The idle end of a robot vacuum's brush roller needs a journal. The roller's core is an ABS tube, 22 mm outside, with a bore of 15.8 mm at its end face that narrows inward by 0.018 mm in diameter per millimetre. Measured outward from that end face, a 684 ball bearing (4 mm bore, 4 mm wide, inner ring 5.6 mm across) lies between 4 and 8 mm, in a fixed block whose face is at 3.5 mm. The roller runs at up to 1,350 rpm; when hair or a cord jams it, 0.12 N m acts at a radius of 21 mm. Dust and hair surround it. The yearly number is 60,000.

A jam puts at most 0.12 N m / 21 mm = 6 N on the bearing, so a plastic journal is enough. I mould the plug in ABS, the core's own material, and bond it in.

A hollow spigot 6 mm long fits the tapered bore with 0.03 mm of clearance in radius for the adhesive. A flange 1.8 mm thick butts against the core's end face and sets the depth. It leaves 1.7 mm to the fixed block.

The journal is 4.04 mm across, a light press in the bearing, with a lead-in at its tip. With 6 N at the bearing's middle, 2 mm from the shoulder, it bends with 12 / 6.5 = 2 MPa. The shoulder is 5.4 mm across where it meets the bearing, so it touches only the inner ring. A small hole from the inside, 2.5 mm deep, cores the middle of the flange and the start of the shoulder, where thick plastic would sink as it cools.

The part in build123d (millimetres):

```python
"""Roller plug. z is the roller's axis: the core's end face lies at z = -66, and outward is -z."""

from build123d import *

BEARING = (4, 9, 4)
ROLLER_X = 2
CORE_R = 11
CORE_HALF = 68
BLOCK_X = (-78, -69.5)
CORE = (ROLLER_X - CORE_HALF, ROLLER_X + CORE_HALF)
CORE_BORE, CORE_LEAN = 15.8, 0.009
IDLE_BEARING_X = BLOCK_X[1] - 0.5 - BEARING[2]

z, r, seat = CORE[0], CORE_BORE / 2 - 0.03, IDLE_BEARING_X + BEARING[2]
with BuildPart() as plug:
    with BuildSketch(Plane.XZ):
        Polygon((0, IDLE_BEARING_X), (1.7, IDLE_BEARING_X), (2.02, IDLE_BEARING_X + 0.4), (2.02, seat), (2.7, seat), (2.8, z - 1.8), (CORE_R + 1, z - 1.8), (CORE_R + 1, z), (r, z), (r - 6 * CORE_LEAN, z + 6), (r - 1.6, z + 6), (r - 1.7, z), (1.2, z), (1.1, z - 2.5), (0, z - 2.5), align=None)
    revolve()

result = plug.part
```
